Cover for a small encoder on the back of a 20 mm square motor. It keeps fingers and cables off the reader, and we build ten a year.

The motor's rear face is z = 0, its axis x = y = 0. The reader on it is 17 mm square and 5 high. Its socket is 12 mm wide, lies between z 1.2 and 5, and reaches out to y = -12.5, where the plug must stay accessible. The reader has 1.8 mm holes at x ±6.4, over M1.6 threads 4.2 deep in the motor.

A sheet flange passes 10.2 mm above the motor's face. The motor is slid in under it raised by 1.3 mm, so nothing may stand higher than 8.9 mm, screw heads included. An earth screw, put through the flange afterwards, ends 8.6 mm above the motor's face at x = y = -6, and the cap must stay below that too. There is no load beyond handling.

The cap takes the motor's 20 mm square outline and is 8 mm high, which leaves 0.9 mm when the motor slides in, and 0.6 mm under the earth screw.

A pocket of 17.6 mm, 5 mm deep, clears the reader by 0.3 mm a side and leaves 1.2 mm walls. One wall is open over 12.6 mm for the socket, so the plug goes in with the cap on.

The same two M1.6 × 10 screws hold cap and reader. Their heads sit 1.5 mm deep in the 3 mm roof, flush or below, with 1.5 mm of nylon under them. That puts 3.5 mm of screw in the motor's 4.2 mm threads.

PA12 printed from powder holds such walls, insulates the electronics and needs no mould, which ten a year couldn't repay. The upper edge has a 0.6 mm chamfer.

The part in build123d (millimetres):

```python
"""Reader cap."""

from collections import namedtuple
from functools import cache
from build123d import *

UP = (0, 0, 1)
SIDES = (-1, 1)
Bearing = namedtuple("Bearing", "bore outer width inner")
Frame = namedtuple("Frame", "size corner pitch screw pilot pilot_l front stack rear notch bore boss coil_d coil_l bearing hub land shaft_l")
GRIP_MOTOR = Frame(20, 2, 16, 2, 15, 1, 5.5, 9.5, 11, 8, 11, 0.8, 17.6, 2.5, Bearing(4, 9, 4, 5.6), 5, 3, 7)
READER_W, READER_H, READER_CAP_H = 17, 5, 8  # the reader's width and height, and the cap's height
READER_HOLES = [(i * 6.4, 0) for i in SIDES]


def at(point, out=UP):
    """A place on a face whose normal is out."""
    return Location(Plane(point, z_dir=out))


def level(spots, z):
    return [(x, y, z) for x, y in spots]


def block(x0, x1, y0, y1, z0, z1, mode=Mode.ADD):
    with Locations(((x0 + x1) / 2, (y0 + y1) / 2, (z0 + z1) / 2)):
        Box(abs(x1 - x0), abs(y1 - y0), abs(z1 - z0), mode=mode)


def drill(points, out, d, depth):
    with Locations(*[at(p, out) for p in points]):
        Cylinder(d / 2, depth, align=(Align.CENTER, Align.CENTER, Align.MAX), mode=Mode.SUBTRACT)


def rounded(w, d, r, z=0, centre=(0, 0)):
    with BuildSketch(Plane.XY.offset(z)) as sketch:
        with Locations(centre):
            RectangleRounded(w, d, r)
    return sketch.sketch


@cache
def make_reader_cap():
    size = GRIP_MOTOR.size
    with BuildPart() as cap:
        extrude(rounded(size, size, GRIP_MOTOR.corner), READER_CAP_H)
        chamfer(cap.edges().group_by(Axis.Z)[-1], 0.6)
        extrude(rounded(READER_W + 0.6, READER_W + 0.6, 2), READER_H, mode=Mode.SUBTRACT)
        block(-6.3, 6.3, -size / 2, 0, 0, READER_H, Mode.SUBTRACT)
        drill(level(READER_HOLES, READER_CAP_H), UP, 2, READER_CAP_H)
        drill(level(READER_HOLES, READER_CAP_H), UP, 3.8, 1.5)
    return cap.part


result = make_reader_cap()
```
